Under each M12 lifting eye of an outdoor steel box, this piece takes the pull from the eye's nut into the upright corner flange, so that the thin top flange does not carry it alone. With the eye's axis and the underside of the top flange as datum, the corner flange's inner face is 35.9 mm outward and stands at 91° to the top flange, and an M6 screw comes through it 20.4 mm down, needing a thread to hold a screen outside. The pull is up to 830 N straight up, the nut's spring washer is 29 mm across, the side wall's bend starts 33 mm to one side of the axis, and 1,200 are needed a year.

An angle does this job: one leg under the top flange for the nut, the other flat on the corner flange. Taking the whole 830 N alone, 33.5 mm from the bend, a strip 60 × 4.76 mm sees 830 × 33.5 / 227 mm³, about 122 MPa, which 304 stainless bears without yielding. The 60 mm width also clears the wall's bend.

It is laser-cut and folded with a 6 mm inside radius to 91°, so that both legs lie flat. The toe reaches 20 mm behind the eye's axis, past the 14.5 mm radius of the spring washer.

The M6 thread is cut straight into the upright leg. At 4.76 mm it gives nearly five turns, so no loose nut has to be held inside the corner. It is drilled and tapped after cutting.

The part in CadQuery (millimetres):

```python
"""Eye bracket. Takes an eyebolt's pull into the wall's corner flange, and is the nut of an eave screw.

Drawn upside down: the origin is on the eye's axis at the underside of the top flange, z points down into the box and y outward to the corner flange.
"""

from math import cos, radians, sin, tan
import cadquery as cq

HEAVY = 2.28
CLEAR = {3: 3.2, 6: 7, 10: 11, 12: 13.5}  # hole for each bolt size
DEPTH = 850
FLANGE = 76
EDGE = FLANGE / 2
CORNER_Y = DEPTH / 2 - EDGE
FALL = 1
RISE = tan(radians(FALL))
BRACKET_W, BRACKET_T, BRACKET_R, BRACKET_TOE, BRACKET_LEG, BRACKET_TAP = 60, 4.76, 6, 20, 30, 18

OUT = cq.Vector(0, cos(radians(FALL)), -sin(radians(FALL)))  # square to the leg, away from the toe


def bracket_line(leg=BRACKET_LEG):
    """The middle of the bent strip: toe, knee and leg end."""
    knee = cq.Vector(0, (DEPTH / 2 - HEAVY - BRACKET_T / 2) / cos(radians(FALL)) + RISE * (2 * HEAVY + BRACKET_T / 2) - CORNER_Y, BRACKET_T / 2)
    along = cq.Vector(0, sin(radians(FALL)), cos(radians(FALL)))
    return [cq.Vector(0, -BRACKET_TOE, BRACKET_T / 2), knee, knee + along * leg]


def bracket_tap():
    middle = bracket_line(BRACKET_TAP)[-1]
    return cq.Plane(origin=middle, xDir=(1, 0, 0), normal=OUT)


toe, knee, end = bracket_line()
half = OUT * (BRACKET_T / 2)
miter = BRACKET_T / 2 * tan(radians((90 - FALL) / 2))
outer, inner = end + half, end - half

result = (
    cq.Workplane("YZ")
    .polyline([
        (toe.y, 0),
        (knee.y + miter, 0),
        (outer.y, outer.z),
        (inner.y, inner.z),
        (knee.y - miter, BRACKET_T),
        (toe.y, BRACKET_T),
    ])
    .close()
    .extrude(BRACKET_W / 2, both=True)
    .edges(cq.selectors.NearestToPointSelector((0, knee.y - miter, BRACKET_T)))
    .fillet(BRACKET_R)
    .edges(cq.selectors.NearestToPointSelector((0, knee.y + miter, 0)))
    .fillet(BRACKET_R + BRACKET_T)
    .cut(cq.Workplane("XY").circle(CLEAR[12] / 2).extrude(2 * BRACKET_T, both=True))
    .cut(cq.Workplane(bracket_tap()).circle(6 / 2).extrude(BRACKET_T, both=True))
)
```
